Please design the fixed housing half of a split-core current sensor, 30,000 a year. Datum: centre of the 20.5 mm cable window; X across, Y away from the panel, Z to the front.

- Panel: two M3 screws at 47 mm, 6 mm washers.
- Top half: meets it at Y 0. Hinge: 3 mm rivet along Z at X -25.3, between cheeks 5 mm apart. Socket at X 21.3, 4.9 mm along Z, 1.65 along X, 2.15 deep, 50° flanks.
- Brass M2.5 insert, hexagonal, waisted, 4 mm across flats, 3 long, top at (24.8, 0); pulled with 400 N.
- Half-ring core: radii 12.75 and 18.5, 6 wide, pole faces at Y -3.8.
- Board: back at Z 2.1, 1.7 mm holes at (-10.5, -17.6) and (10.5, -34.4), lower edge at Y -37. Its sensors hang 6.6 mm behind it at X ±15.2, into the core's gaps.

Resin poured from the front seals everything; nothing may be clamped meanwhile. 70 °C, condensation, UL 94 V-0.

Resin poured from the front asks for a tray, so I mould one in PBT-GF30 V0, with 1.7 mm walls and 0.8° of draft inside. The mould parts at mid depth. Slides form the split face, the hollow feet and the channel under the right lug.

The insert is moulded in, so its waist locks it against the 400 N. Three crush ribs, 0.2 mm tight at the foot, press the core onto four stops at Y -3.8, and hold it there without clamps.

Four posts carry the board. Two have 1.5 mm pegs, 4.7 mm high, which guide the board before its sensors reach the core.

The split wall is only 0.8 mm at the rim, as it lies in the magnetic gap. A 4.8 mm knuckle fits between the cheeks, and a 2 mm high wedge enters the socket with 0.15 mm of play.

The feet have 3.4 mm slots, open outward. Their 5 mm gussets stop just short of a 6 mm washer.

The part in CadQuery (millimetres):

```python
"""Lower shell."""

from math import atan2, cos, degrees, radians, sin, sqrt, tan
import cadquery as cq

WIDTH, DEPTH, AXIS_HEIGHT = 60, 16, 42.5
RING_R, WINDOW_R = 21, 10.25  # the window passes a 20 mm cable
NECK_W = 30.4
WALL, SPLIT_WALL, EDGE_R, CORNER_R, ROOT_R = 1.7, 0.8, 0.5, 0.7, 0.45
DRAFT, TRAY_DRAFT = 0.6, 0.8
FOOT_H, GUSSET, SILL_H = 8.5, 5, 5.1
RELIEF_W, RELIEF_H = 26.6, 1
MOUNT_PITCH, SLOT_W = 47, 3.4  # panel fixing: two M3 screws on ISO 7092 washers, ISO 273 medium clearance
FRONT, FLOOR, BASE = DEPTH / 2, WALL - DEPTH / 2, -AXIS_HEIGHT
LUG_X, LUG_R, LUG_W = 25.3, 3.8, 10
WEB_H, WEB_ANGLE = 7.5, 80  # where a lug's web meets the ring, and where it leaves the eye
KNUCKLE_W = 4.8
HINGE_HOLE = 3.1
SCREW_X = 24.8
CHANNEL_W = 6
PILOT_X = 21.3
PILOT_T = 1.2
PILOT_W = 4.6
PILOT_H = 2
PILOT_ANGLE = 50
INSERT_AF, INSERT_L, INSERT_COLLAR, INSERT_WAIST, BOSS_D = 4, 3, 0.8, 3.2, 7  # moulded-in brass insert
CORE_OUT_R = 18.5
LOWER_CUT = 3.8
RIB_W, RIB_L, RIB_H, RIB_ANGLE, CRUSH, RIB_LEAD_IN = 1, 2.3, 3, 35, 0.2, 0.4
STOP_H, STOP_PITCH, STOP_LEAD_IN = 1.2, 3.4, 0.6
HALL_X = 15.2
BOARD_T = 1.2
BOARD_TOP = 3.3
BOARD_BACK = BOARD_TOP - BOARD_T
POST_D = 2.8
PEG_D = 1.5
PEG_TIP = 0.4
PEG_H = 4.7  # the pegs lead the board before the Hall devices reach the core
PEGS = [(-10.5, -17.6), (10.5, -34.4)]
POSTS = [*PEGS, (10.5, -17.6), (-7, -29.5)]


def level(y):
    """A workplane across the housing at height y, facing up."""
    return cq.Workplane(cq.Plane((0, y, 0), (1, 0, 0), (0, 1, 0)))


def corners(top):
    """Selects a sketch's corners below the height top."""
    return cq.selectors.BoxSelector((-WIDTH, -WIDTH, -1), (WIDTH, top, 1))


def above_split():
    """The space over the split, as high as the lugs need."""
    return cq.Workplane().box(WIDTH + 2, GUSSET, DEPTH, centered=(True, False, True))


def lug(width):
    """The right lug as a solid, with rounded edges and a flat face at the split."""
    angle = radians(WEB_ANGLE)
    over = (LUG_X + LUG_R * cos(angle / 2), LUG_R * sin(angle / 2))
    start = (LUG_X + LUG_R * cos(angle), -LUG_R * sin(angle))
    root = (sqrt(RING_R**2 - WEB_H**2), -WEB_H)
    chord = degrees(atan2(root[1] - start[1], root[0] - start[0]))
    return (
        cq.Workplane()
        .moveTo(*over)
        .threePointArc((LUG_X + LUG_R, 0), start)
        .tangentArcPoint(root, relative=False)
        .polarLine(1, 2 * chord + 90 + WEB_ANGLE)  # buried in the ring
        .hLineTo(RING_R - 2 * WALL)
        .vLineTo(over[1])
        .close()
        .extrude(width / 2, taper=DRAFT)
        .faces(">Z")
        .edges()
        .fillet(EDGE_R)
        .mirror("XY", union=True)
        .cut(above_split())
    )


def knuckle():
    """The left lug, round for the hinge."""
    eye = (
        cq.Workplane()
        .moveTo(LUG_X, 0)
        .circle(LUG_R)
        .extrude(KNUCKLE_W / 2, taper=DRAFT)
        .faces(">Z")
        .edges()
        .fillet(EDGE_R)
        .mirror("XY", union=True)
        .intersect(above_split())
    )
    return lug(KNUCKLE_W).union(eye).mirror("YZ")


def tray_outline():
    """The inside of the lower tray at its rim."""
    height = AXIS_HEIGHT - SILL_H
    return (
        cq.Sketch()
        .circle(RING_R - WALL)
        .push([(0, -height / 2)])
        .rect(NECK_W - 2 * WALL, height)
        .reset()
        .clean()
        .circle(WINDOW_R + WALL, mode="s")
        .push([(0, WIDTH / 2 - SPLIT_WALL)])
        .rect(WIDTH, WIDTH, mode="s")
        .reset()
        .vertices(corners(-WALL))
        .fillet(CORNER_R)
        .reset()
    )


def crush_rib():
    """Its sharp nose leads the core in and is crushed at the foot, which presses the pole faces home"""
    back = CORE_OUT_R + RIB_L
    sections = []
    for z, nose in ((0, CORE_OUT_R - CRUSH), (RIB_H, CORE_OUT_R + RIB_LEAD_IN)):
        flank = [(nose + RIB_W / 2, RIB_W / 2), (back, RIB_W / 2)]
        points = [(nose, 0), *[(x, -y) for x, y in flank], *flank[::-1]]
        sections.append(cq.Wire.makePolygon([cq.Vector(x, y, FLOOR + z) for x, y in points], close=True))
    return cq.Workplane(obj=cq.Solid.makeLoft(sections, True))


def core_stop():
    """A low rib under a Hall device, on which the lower pole face bears"""
    return (
        cq.Workplane()
        .box(RIB_W, LOWER_CUT, STOP_H, centered=(True, False, False))
        .edges(">Z and <Y")
        .chamfer(STOP_LEAD_IN)
        .translate((0, -LOWER_CUT, FLOOR))
    )


def tray_room():
    """The room in the tray, less its ribs, stops and posts."""
    room = (
        cq.Workplane(cq.Plane((0, 0, FRONT), (-1, 0, 0), (0, 0, -1)))
        .placeSketch(tray_outline())
        .extrude(FRONT - FLOOR, taper=TRAY_DRAFT)
        .faces("<Z")
        .edges("not >Y")
        .fillet(ROOT_R)
    )
    rib, stop = crush_rib(), core_stop()
    for angle in (-RIB_ANGLE, -90, RIB_ANGLE - 180):
        room = room.cut(rib.rotate((0, 0, 0), (0, 0, 1), angle), clean=False)
    for x in (-HALL_X, HALL_X):
        for dx in (-STOP_PITCH / 2, STOP_PITCH / 2):
            room = room.cut(stop.translate((x + dx, 0, 0)), clean=False)
    posts = (
        cq.Workplane(origin=(0, 0, FLOOR))
        .pushPoints(POSTS)
        .circle(POST_D / 2)
        .extrude(BOARD_BACK - FLOOR, taper=DRAFT)
    )
    pegs = (
        cq.Workplane(origin=(0, 0, BOARD_BACK))
        .pushPoints(PEGS)
        .circle(PEG_D / 2)
        .extrude(PEG_H)
        .faces(">Z")
        .edges()
        .chamfer(PEG_TIP)
    )
    return room.cut(posts, clean=False).cut(pegs, clean=False)


def foot_cores():
    """The fixing slots, and the pockets that keep the walls of feet and sill even"""
    x0, x1, roof, slope = NECK_W / 2, WIDTH / 2 - WALL, BASE + FOOT_H - WALL, GUSSET - WALL * tan(radians(22.5))
    pocket = (
        cq.Sketch()
        .push([((x0 + x1) / 2, 0)])
        .rect(x1 - x0, DEPTH - 2 * WALL)
        .reset()
        .vertices()
        .fillet(EDGE_R)
        .reset()
        .push([(WIDTH / 2, 0)])
        .slot(WIDTH - MOUNT_PITCH, SLOT_W + 2 * WALL, mode="s")
        .reset()
    )
    side = (
        cq.Workplane()
        .polyline([(x0, BASE), (x1, BASE), (x1, roof), (x0 + slope, roof), (x0, roof + slope)])
        .close()
        .extrude(FRONT, both=True)
    )
    # the slots widen towards the base
    slot_w = SLOT_W + 2 * FOOT_H * tan(radians(DRAFT))
    slot = (
        level(BASE)
        .center(WIDTH / 2, 0)
        .slot2D(WIDTH - MOUNT_PITCH + slot_w, slot_w)
        .extrude(FOOT_H + 1, taper=DRAFT)
    )
    x = (RELIEF_W / 2 + RIB_W / 2) / 2
    relief = (
        cq.Sketch()
        .push([(-x, 0), (x, 0)])
        .rect(RELIEF_W / 2 - RIB_W, DEPTH - 2 * WALL)
        .reset()
        .vertices()
        .fillet(EDGE_R)
        .reset()
    )
    cores = (
        level(BASE)
        .placeSketch(pocket)
        .extrude(FOOT_H + GUSSET, taper=DRAFT)
        .intersect(side, clean=False)
        .union(slot, clean=False)
    )
    sill = level(BASE + RELIEF_H).placeSketch(relief).extrude(SILL_H - RELIEF_H - WALL, taper=DRAFT)
    return cores.union(cores.mirror("YZ"), clean=False).union(sill, clean=False)


def lug_channel():
    """The hollow between the flanks of the lower lug; its drafted roof leaves the insert's end bare"""
    rise = (LUG_X + LUG_R - SCREW_X + INSERT_AF / 2) * tan(radians(DRAFT))
    return (
        cq.Workplane("ZY", origin=(LUG_X + LUG_R, rise - INSERT_L - WEB_H / 2, 0))
        .rect(CHANNEL_W, WEB_H)
        .extrude(LUG_X / 2, taper=DRAFT)
    )


def pilot():
    """The wedge on the lower lug that steers the top into line as it shuts"""
    foot, top = PILOT_W / 2, PILOT_W / 2 - PILOT_H / tan(radians(PILOT_ANGLE))
    return (
        cq.Workplane("ZY", origin=(PILOT_X, 0, 0))
        .polyline([(-foot, 0), (foot, 0), (top, PILOT_H), (-top, PILOT_H)])
        .close()
        .extrude(PILOT_T / 2, both=True)
    )


def insert_body():
    """Two hexagon collars against turning, and a waist between them against pulling out"""
    body = cq.Workplane("ZX", origin=(SCREW_X, -INSERT_L, 0)).circle(INSERT_WAIST / 2).extrude(INSERT_L)
    for y in (-INSERT_COLLAR, -INSERT_L):
        body = body.union(
            cq.Workplane("ZX", origin=(SCREW_X, y, 0))
            .polygon(6, INSERT_AF / cos(radians(30)))
            .extrude(INSERT_COLLAR)
        )
    return body


def make_lower_shell():
    foot = [(NECK_W / 2, 0), (NECK_W / 2, BASE + FOOT_H + GUSSET), (NECK_W / 2 + GUSSET, BASE + FOOT_H),
            (WIDTH / 2, BASE + FOOT_H), (WIDTH / 2, BASE - 2)]
    boss = cq.Workplane("XZ", origin=(SCREW_X, 0, 0)).circle(BOSS_D / 2).extrude(INSERT_L)
    lugs = lug(LUG_W).union(boss).cut(lug_channel()).union(knuckle())

    points = [(-x, y) for x, y in foot] + foot[::-1]
    outline = (
        cq.Sketch()
        .circle(RING_R)
        .polygon([*points, points[0]])
        .clean()
        .vertices(corners(-1))
        .fillet(CORNER_R)
        .reset()
    )
    lower_half = (
        cq.Workplane()
        .box(WIDTH + 2, AXIS_HEIGHT, FRONT, centered=(True, False, False))
        .translate((0, BASE, 0))
    )
    window = cq.Workplane().circle(WINDOW_R).extrude(DEPTH, both=True)
    relief = cq.Workplane(origin=(0, BASE, 0)).rect(RELIEF_W, 2 * RELIEF_H).extrude(DEPTH, both=True)
    shell = (
        cq.Workplane()
        .placeSketch(outline)
        .extrude(FRONT + 1, taper=DRAFT)
        .intersect(lower_half)
        .cut(window)
        .cut(relief)
    )
    # the toes, then the edges of the front face, but for those at the split
    shell = shell.faces("<Y").edges("<X or >X").fillet(CORNER_R)
    shell = shell.faces(">Z").edges("not >Y").fillet(EDGE_R)

    hinge_hole = cq.Workplane(origin=(-LUG_X, 0, 0)).circle(HINGE_HOLE / 2).extrude(DEPTH, both=True)
    return (
        shell.union(shell.mirror("XY"), clean=False)
        .union(lugs, clean=False)
        .cut(tray_room(), clean=False)
        .cut(foot_cores(), clean=False)
        .cut(hinge_hole, clean=False)
        .union(pilot(), clean=False)
        .cut(insert_body(), clean=False)
    )


result = make_lower_shell()
```
